Design the insulator that holds the two charging contacts at the tail of a warehouse robot, where a charging post's spring contacts push against them at 48 V and up to 30 A. The contacts are copper pads of 28 x 36 mm, 6 thick, with corners of 4.5 mm radius; they stand upright 22 mm either side of the block's middle, and each has a 12 mm round stud behind it, 11.2 long, to which a cable lug is screwed from the back with an 18 mm washer. The block sits on a steel bracket with an 88 mm wide opening, whose M5 screws come from behind at 53 mm either side and 20 mm above and below the middle, and reach 13 mm in. A skin with a window of 88 x 48 mm lies just in front; 300 blocks a year.

The block has to insulate, stay stiff under the push and stand the warmth of a poor contact. Phenolic laminate does all three and can be milled from sheet, so no mould is needed.

It is 124 x 60 x 14 mm, larger than the skin's window on every side, so its edges and screws stay hidden. The 14 mm gives the M5 screws their full 13 of thread.

Each contact sits in a pocket 3 mm deep with 0.3 of play all round. The pocket takes side loads and stops the pad from turning while its terminal screw is tightened; the other 3 mm of copper stand proud for the post. Between the two pads 16 mm stay free.

Behind each pocket is a 13 mm hole through the remaining 11 mm. The stud comes out 0.2 mm at the back, so the washer and lug are clamped on copper and not on plastic that could creep.

The part in CadQuery (millimetres):

```python
"""Contact block."""

import cadquery as cq


def grid(x, y, at=(0, 0)):
    """Four places, x and y to either side of a point."""
    return [(at[0] + i * x, at[1] + j * y) for i in (-1, 1) for j in (-1, 1)]


BLOCK, BLOCK_HOLES = (124, 60, 14), grid(53, 20)
CONTACT, CONTACT_Y, CONTACT_R, CONTACT_SUNK, CONTACT_PLAY = (28, 36, 6), 22, 4.5, 3, 0.6
STUD_D = 12

t = BLOCK[2]
pockets = (
    cq.Sketch()
    .push([(-CONTACT_Y, 0), (CONTACT_Y, 0)])
    .rect(CONTACT[0] + CONTACT_PLAY, CONTACT[1] + CONTACT_PLAY)
    .reset()
    .vertices()
    .fillet(CONTACT_R)
)
block = (
    cq.Workplane("XY")
    .box(*BLOCK, centered=(True, True, False))
    .faces(">Z")
    .workplane(origin=(0, 0, t))
    .placeSketch(pockets)
    .cutBlind(-CONTACT_SUNK)
    .faces(">Z")
    .workplane(origin=(0, 0, t))
    .pushPoints([(-CONTACT_Y, 0), (CONTACT_Y, 0)])
    .hole(STUD_D + 1)
    .faces(">Z")
    .workplane(origin=(0, 0, t))
    .pushPoints(BLOCK_HOLES)
    .hole(5)
)

result = block
```
